The electronics in the rear half of a crawlspace robot need a removable cover against drips and splashes, 100 a year, through which an owner can see whether water has got in. With x forward from the belly hinge, y from the middle and z from the ground, it fits over side plates with outer faces at y ±97 and a back wall at x -170, all 176 high, on M3 screws at x -64, z 168 on both sides and y ±82, z 169 at the back; leads beneath reach z 174 at y 79. In front, the other half's sloping cover begins at x 27 and sends an apron underneath at z 175, moving forward and down when the robot folds, a camera head leans back over the front end, and an optional scanner on top needs a 62 mm opening and four M3 screws on a 51 mm square; a dealer's name must find room facing forward.

At this volume a moulded or pressed shell can't repay its tool, so the hood is folded from one laser-cut sheet of 1.5 mm 5052 and powder coated.

A flat roof, 109 x 88 mm at z 202.5, takes the scanner's opening at x -91. Four facets slope from it to the eaves at z 180, which clears the leads, sheds water and keeps the front low under the camera head. The side facets have windows, and the front one stays plain for the name.

Skirts lap the sides and back down to z 163, with 0.3 mm to spare for bend scatter and paint. Near the front, each side skirt runs on down to z 127.5 to cover the edge where the two halves part.

The three skirts are bent first, then the four facets. Adjoining facets stop short of each corner line, and the seams are filled with sealer. Measured square to the line, the side facets stop about 0.67 mm short, the front one 0.5 mm and the rear one 1 mm. The front one's slanting edges are moved back 0.65 mm in y. At the rear the same 0.65 would stop only 0.35 mm short, and since the facets turn 45 degrees from each other there, the inner edges of the sheet would run 0.15 mm into each other. The rear facet's edges are therefore moved back 1.86 mm in y, which leaves about 0.4 mm free at all four corners.

The model, in CadQuery:

```python
"""Hood."""

from math import hypot, sqrt
import cadquery as cq

X, Y, Z = cq.Vector(1, 0, 0), cq.Vector(0, 1, 0), cq.Vector(0, 0, 1)
SIDES = (-1, 1)  # right, left
SKIN = 1.5
CLEAR_M25 = 2.7
CLEAR_M3 = 3.4
HALF = 97  # over the side plates
WALL_X = 170
COVER_GAP = 0.3  # for the bends' scatter and two coats of powder
COVER = HALF + COVER_GAP + SKIN
HOOD_REAR, HOOD_FRONT, EAVE_Z = -WALL_X - COVER_GAP - SKIN, 26.5, 180
ROOF_REAR, ROOF_FRONT, ROOF_HALF, ROOF_Z = -145, -36, 44, 202.5
HOOD_SKIRT_Z, LOBE_Z, LOBE_X, LOBE_R = 163, 127.5, 12.5, 95
HIP_GAP = 0.65
TAIL_GAP = 1.86  # the rear facet's, in y: 1 square to the hip, which keeps the sheet's inner edges apart
HOOD_SCREW, HOOD_REAR_SCREW = (-64, 168), (82, 169)
PORT_X = -91
PORT_D = 62
PORT_SCREWS = 51
SIDE_WINDOW = [(-138, 53.5), (-154.5, 84), (-2, 84), (-39, 53.5)]  # in plan
SIDE_WINDOW_SCREWS = [(-143, 50), (-161.5, 88.5), (7, 88.5), (-37, 50)]
BADGE_SCREW = (8, 64.5)


def pierce(body, places, diameter, depth):
    """Holes that go in at each place, a point and its outward axis."""
    for point, axis in places:
        body = body.cut(cq.Solid.makeCylinder(diameter / 2, depth, cq.Vector(point), -axis))
    return body


def prism(corners, along):
    """A polygon extruded along a vector."""
    outline = cq.Wire.makePolygon([cq.Vector(p) for p in corners], close=True)
    return cq.Solid.extrudeLinear(outline, [], along)


def flat(corners, outward, t):
    """A flat of sheet, given by the corners of its outer face."""
    return prism(corners, outward * -t)


def bend(body, a, b, out1, out2, t, relief=(0, 0)):
    """Turns the sharp edge a-b between two flats into a bend of inside radius t, with a relief at either end."""
    a, b, n1, n2 = cq.Vector(a), cq.Vector(b), out1.normalized(), out2.normalized()
    way, length, middle = (b - a).normalized(), (b - a).Length, (n1 + n2).normalized()
    centre = a - middle * (2 * t / middle.dot(n1))
    tip = centre + middle * (2.2 * t / middle.dot(n1))
    back1, back2 = ((p * p.dot(q) - q).normalized() * (t / 2) for p, q in ((n1, n2), (n2, n1)))
    slot = [centre, centre + back1, centre + back1 + n1 * (2.2 * t), tip, centre + back2 + n2 * (2.2 * t), centre + back2]
    for start, width in ((-relief[0], relief[0]), (length, relief[1])):
        if width:
            body = body.cut(prism([p + way * start for p in slot], way * width))
    body = body.cut(prism([centre, centre + n1 * (2.2 * t), tip, centre + n2 * (2.2 * t)], way * length))
    inner, outer = (cq.Edge.makeThreePointArc(*(centre + n * r for n in (n1, middle, n2))) for r in (t, 2 * t))
    end1, end2 = (cq.Edge.makeLine(centre + n * t, centre + n * (2 * t)) for n in (n1, n2))
    section = cq.Wire.assembleEdges([inner, end2, outer, end1])
    return body.union(cq.Solid.extrudeLinear(section, [], way * length))


def facet(a, b, c):
    """The upward plane through three corners."""
    a, b, c = cq.Vector(a), cq.Vector(b), cq.Vector(c)
    normal = (b - a).cross(c - a).normalized()
    return cq.Plane(a, b - a, normal if normal.z > 0 else -normal)


def onto(plane, x, y):
    """The point of a sloping plane over (x, y)."""
    n, o = plane.zDir, plane.origin
    return cq.Vector(x, y, o.z - (n.x * (x - o.x) + n.y * (y - o.y)) / n.z)


def hood_side(side):
    return facet((0, side * ROOF_HALF, ROOF_Z), (1, side * ROOF_HALF, ROOF_Z), (0, side * COVER, EAVE_Z))


HOOD_NOSE = facet((ROOF_FRONT, 0, ROOF_Z), (ROOF_FRONT, 1, ROOF_Z), (HOOD_FRONT, 0, EAVE_Z))
HOOD_TAIL = facet((ROOF_REAR, 0, ROOF_Z), (ROOF_REAR, 1, ROOF_Z), (HOOD_REAR, 0, EAVE_Z))
PORT_HOLES = [(PORT_X + i * PORT_SCREWS / 2, j * PORT_SCREWS / 2) for i in SIDES for j in SIDES]


def hip(end, y, inset):
    """x of the hood's front or rear hip at y, moved into the side facet by inset."""
    top, eave = (ROOF_FRONT, HOOD_FRONT) if end > 0 else (ROOF_REAR, HOOD_REAR)
    slope = (eave - top) / (COVER - ROOF_HALF)
    return top + slope * (abs(y) - ROOF_HALF) - end * inset * hypot(1, slope)


def hood_wing(side):
    """A side facet with its window, and the skirt below it."""
    plane = hood_side(side)
    lobe_from = LOBE_X - sqrt(LOBE_R**2 - (LOBE_R - HOOD_SKIRT_Z + LOBE_Z) ** 2)
    corners = [(1, ROOF_HALF), (1, COVER), (-1, COVER), (-1, ROOF_HALF)]
    skirt = (
        cq.Workplane("XZ", origin=(0, side * COVER, 0))
        .moveTo(LOBE_X, LOBE_Z)
        .lineTo(HOOD_FRONT - 2, LOBE_Z)
        .tangentArcPoint((HOOD_FRONT, LOBE_Z + 2), relative=False)
        .lineTo(HOOD_FRONT, EAVE_Z)
        .lineTo(HOOD_REAR, EAVE_Z)
        .lineTo(HOOD_REAR, HOOD_SKIRT_Z)
        .lineTo(lobe_from, HOOD_SKIRT_Z)
        .tangentArcPoint((LOBE_X, LOBE_Z), relative=False)
        .close()
        .extrude(side * SKIN)
    )
    wing = skirt.union(flat([onto(plane, hip(end, y, HIP_GAP), side * y) for end, y in corners], plane.zDir, SKIN))
    wing = bend(wing, (HOOD_REAR + 3, side * COVER, EAVE_Z), (HOOD_FRONT - 4, side * COVER, EAVE_Z), plane.zDir, Y * side, SKIN, (3.5, 4.5))
    wing = wing.cut(flat([onto(plane, x, side * y) for x, y in SIDE_WINDOW], plane.zDir, SKIN))
    return pierce(wing, [((HOOD_SCREW[0], side * COVER, HOOD_SCREW[1]), Y * side)], CLEAR_M3, SKIN)


def hood_pane_screws():
    windows = [(onto(hood_side(side), x, side * y), hood_side(side).zDir) for side in SIDES for x, y in SIDE_WINDOW_SCREWS]
    return windows + [(onto(HOOD_NOSE, BADGE_SCREW[0], side * BADGE_SCREW[1]), HOOD_NOSE.zDir) for side in SIDES]


wings = [hood_wing(side) for side in SIDES]

roof = [(ROOF_REAR, -ROOF_HALF), (ROOF_FRONT, -ROOF_HALF), (ROOF_FRONT, ROOF_HALF), (ROOF_REAR, ROOF_HALF)]
hood = cq.Workplane(obj=flat([(x, y, ROOF_Z) for x, y in roof], Z, SKIN))
for plane, top, eave, gap in ((HOOD_NOSE, ROOF_FRONT, HOOD_FRONT, HIP_GAP), (HOOD_TAIL, ROOF_REAR, HOOD_REAR, TAIL_GAP)):
    near, far = ROOF_HALF - gap, COVER - gap
    hood = hood.union(flat([(top, -near, ROOF_Z), (eave, -far, EAVE_Z), (eave, far, EAVE_Z), (top, near, ROOF_Z)], plane.zDir, SKIN))
    hood = bend(hood, (top, 1.5 - ROOF_HALF, ROOF_Z), (top, ROOF_HALF - 1.5, ROOF_Z), Z, plane.zDir, SKIN, (2, 2))
rear = [(-HALF + 0.3, EAVE_Z), (HALF - 0.3, EAVE_Z), (HALF - 0.3, HOOD_SKIRT_Z), (-HALF + 0.3, HOOD_SKIRT_Z)]
hood = hood.union(flat([(HOOD_REAR, y, z) for y, z in rear], -X, SKIN))
hood = bend(hood, (HOOD_REAR, 4.5 - COVER, EAVE_Z), (HOOD_REAR, COVER - 4.5, EAVE_Z), HOOD_TAIL.zDir, -X, SKIN, (5, 5))
for wing in wings:
    hood = hood.union(wing)
for side in SIDES:
    hood = bend(hood, (ROOF_REAR + 1.5, side * ROOF_HALF, ROOF_Z), (ROOF_FRONT - 1.5, side * ROOF_HALF, ROOF_Z), Z, hood_side(side).zDir, SKIN, (2, 2))
    hood = pierce(hood, [((HOOD_REAR, side * HOOD_REAR_SCREW[0], HOOD_REAR_SCREW[1]), -X)], CLEAR_M3, SKIN)
hood = pierce(hood, hood_pane_screws(), CLEAR_M25, SKIN)
hood = pierce(hood, [((PORT_X, 0, ROOF_Z), Z)], PORT_D, SKIN)
hood = pierce(hood, [((x, y, ROOF_Z), Z) for x, y in PORT_HOLES], CLEAR_M3, SKIN)

result = hood
```
